Each end of a jet-driven pool cleaner has an outlet that must open when its pump blows and close when the other end blows. Design the closing piece; there is no actuator.

Datum: midway between two screws on a level seat, x outward, z up.

- Screws: 2.9 thread-forming, at y ±11. The seat runs from x −8 to 8.5 and is 36 wide.
- Outlet: a 61 mm hole in a flat round face 70 across, centred at x 30.3, z −28. The face looks outward and 41° upward.
- Six vanes cross the hole about 5 mm behind the face, with gaps of up to 8 mm.
- Blowing: 300 L/min, with little head to spare.
- Closed: 6.8 kPa of suction from inside.
- Chlorinated water and sun; it moves at every reversal of travel.
- Quantity: 30,000 a year.

With no actuator, the piece has to be its own hinge, so I use one tongue of EPDM, which stands chlorine and sun. It is compression-moulded, 2 mm thick at the root and 1.8 mm beyond the bend.

The root is 34 mm wide and lies flat under the two screws. At x 9, just past the seat's edge, the tongue turns down by 25°. The outlet's face slopes at 49°, so the flap rests about 24° open. The jet then spends little head on lifting it, and suction has to bend it only that far to close it.

The tongue widens to 67 mm and reaches 68.5 mm from the bend. The hole's far edge is 65.6 mm away, so the flap overlaps the hole by about 3 mm at the sides and the end. Closed, it carries 0.0068 MPa × 2,922 mm² = 20 N. It dishes inward until the vanes bear it, so 1.8 mm of rubber is enough. Whether suction always starts the closing is to be tested.

The part in FreeCAD (millimetres):

```python
"""Outlet flap, drawn where it sits in the cleaner: the brief's datum lies at (143.5, 0, 188), with x outward and z up."""

import math
import FreeCAD as App
import Part
from FreeCAD import Vector

FLAP_SCREW, FLAP_SEAT, FLAP_ROOT, FLAP_DROOP, FLAP_REACH = (143.5, 11), 188, 152.5, 25, 68.5

FLAP_FOLD = [
    (130, FLAP_SEAT),
    (FLAP_ROOT, FLAP_SEAT),
    (FLAP_ROOT + 80 * math.cos(math.radians(FLAP_DROOP)), FLAP_SEAT - 80 * math.sin(math.radians(FLAP_DROOP))),
]


def make_outlet_flap():
    reach = FLAP_ROOT + FLAP_REACH * math.cos(math.radians(FLAP_DROOP))

    profile = [*FLAP_FOLD, *[(x, z + 2) for x, z in FLAP_FOLD[::-1]]]
    points = [Vector(x, -40, z) for x, z in profile]
    flap = Part.Face(Part.makePolygon(points + points[:1])).extrude(Vector(0, 80, 0))

    corners = [
        (137, -17, 4),
        (FLAP_ROOT + 4, -17, 4),
        (166, -33.5, 20),
        (reach, -33.5, 29),
        (reach, 33.5, 29),
        (166, 33.5, 20),
        (FLAP_ROOT + 4, 17, 4),
        (137, 17, 4),
    ]
    points = [Vector(x, y, 140) for x, y, radius in corners]
    outline = Part.Face(Part.makePolygon(points + points[:1])).extrude(Vector(0, 0, 60))
    for x, y, radius in corners:
        upright = [e for e in outline.Edges if math.hypot(e.CenterOfMass.x - x, e.CenterOfMass.y - y) < 0.001]
        outline = outline.makeFillet(radius, upright)
    flap = flap.common(outline)

    holes = [Part.makeCylinder(3.1 / 2, 15, Vector(FLAP_SCREW[0], s * FLAP_SCREW[1], 180)) for s in (-1, 1)]
    return flap.cut(holes)


result = make_outlet_flap()
Part.show(result)
```
